Design the upright shaft that takes power for a helicopter's tail rotor from a 93-tooth acetal wheel of module 1 and passes it to a mitre gear, at 6,975 rpm and about 0.2 N m, 4.65 times as fast as the wheel. Measured up from the top of its lower bearing, the wheel's 6 mm wide teeth lie from 22 to 28 mm, 56.5 mm between axes; the two bearings, 6 × 13 × 5 with inner rings 8.2 mm across, fill −5 to 0 and 60 to 65; and the mitre gear, of 6 mm bore, sits from 65 to 77 with a 2 mm cross pin at 69. From 1.5 to 21.5 mm the rim of another wheel comes within 8 mm of the shaft's axis.

93 / 4.65 gives 20 teeth, with a tip diameter of 22 mm. The pinion is cut in one piece with the shaft, so there is no joint to slip or run out. Its teeth begin at 22 mm, because below 21.5 mm their 11 mm radius would strike the other wheel's rim. Beside that rim the shaft is 8 mm across, which leaves 4 mm of air.

The same 8 mm forms a shoulder against each bearing's inner ring without touching the outer one. Both ends are 6 mm, and the upper one runs on through the mitre gear to its cross pin. Twisting stress in 6 mm is only 16 × 200 / (π × 6³) = 5 MPa, and 20 N on the teeth meets soft acetal. So 42CrMo4 is used as sold, at 30 HRC: turned in stages, cross-drilled and hobbed, with no hardening or grinding afterwards.

The part in CadQuery (millimetres):

```python
"""Take-off shaft."""

import math
import cadquery as cq

BOOM_Z = 361
LEAD_IN = 0.3
MODULE = 1
TAIL_PINION_TEETH = 20
BACKLASH = 0.08
MITRE_BACK = 20
MITRE_FRONT = 8
MITRE_PIN = 16
GEAR_BLOCK_Z, GEAR_BLOCK_H = 262, 14
GEAR_FLOOR = GEAR_BLOCK_Z + GEAR_BLOCK_H
TAKEOFF_Z = GEAR_FLOOR + 22
TAKEOFF_H = 6


def steps(start, *rounds, lead=LEAD_IN):
    """A turned outline as (diameter, z): cylinders (diameter, end) one after the other, both ends chamfered."""
    points = []
    for d, end in rounds:
        points += [(d, start), (d, end)]
        start = end
    (d0, z0), (d1, z1) = points[0], points[-1]
    return [(d0 - 2 * lead, z0), (d0, z0 + lead), *points[1:-1], (d1, z1 - lead), (d1 - 2 * lead, z1)]


def turned(outside):
    """The body of revolution inside an outline."""
    points = [(0, outside[0][1]), *[(d / 2, z) for d, z in outside], (0, outside[-1][1])]
    return cq.Workplane("XZ").polyline(points).close().revolve(360, (0, 0, 0), (0, 1, 0))


def involute(angle):
    return math.tan(angle) - angle


def flank(teeth, shift, radius, backlash=BACKLASH):
    """Half the angle that an involute tooth takes up at a radius."""
    pressure, pitch = math.radians(20), MODULE * teeth / 2
    thick = MODULE * (math.pi / 2 + 2 * shift * math.tan(pressure)) - backlash
    return thick / (2 * pitch) + involute(pressure) - involute(math.acos(min(1, pitch * math.cos(pressure) / radius)))


def tip_d(teeth, shift=0):
    return MODULE * (teeth + 2 + 2 * shift)


def tooth_gaps(teeth, shift, z, height):
    """Hobbed gaps, the first on +x."""
    tip, base = tip_d(teeth, shift) / 2 + 0.1, MODULE * teeth / 2 * math.cos(math.radians(20))
    root = tip - 0.1 - 2.25 * MODULE
    low = max(base, root + 0.4 * MODULE)
    side = [(r, math.pi / teeth - flank(teeth, shift, r)) for r in (low, (low + tip) / 2, tip)]
    left, right = (
        [(r * math.cos(a), s * r * math.sin(a)) for r, a in [(root, 0.8 * side[0][1]), *side]] for s in (1, -1)
    )
    gap = (
        cq.Workplane("XY", origin=(0, 0, z))
        .moveTo(*right[3])
        .threePointArc(right[2], right[1])
        .lineTo(*right[0])
        .lineTo(*left[0])
        .lineTo(*left[1])
        .threePointArc(left[2], left[3])
        .threePointArc((tip, 0), right[3])
        .close()
        .extrude(height)
    )
    return cq.Workplane("XY").polarArray(0, 0, 360, teeth).eachpoint(gap.val())


TAKEOFF_TOP = BOOM_Z - MITRE_FRONT - GEAR_FLOOR
TAKEOFF_SHAFT = steps(-5, (6, 0), (8, TAKEOFF_Z - GEAR_FLOOR), (tip_d(TAIL_PINION_TEETH), TAKEOFF_Z - GEAR_FLOOR + TAKEOFF_H),
                      (8, BOOM_Z - MITRE_BACK - 5 - GEAR_FLOOR), (6, TAKEOFF_TOP))

pin_hole = cq.Workplane("XZ", origin=(0, 0, BOOM_Z - MITRE_PIN - GEAR_FLOOR)).circle(2 / 2).extrude(4, both=True)

result = (
    turned(TAKEOFF_SHAFT)
    .cut(tooth_gaps(TAIL_PINION_TEETH, 0, TAKEOFF_Z - GEAR_FLOOR, TAKEOFF_H))
    .cut(pin_hole)
)
```
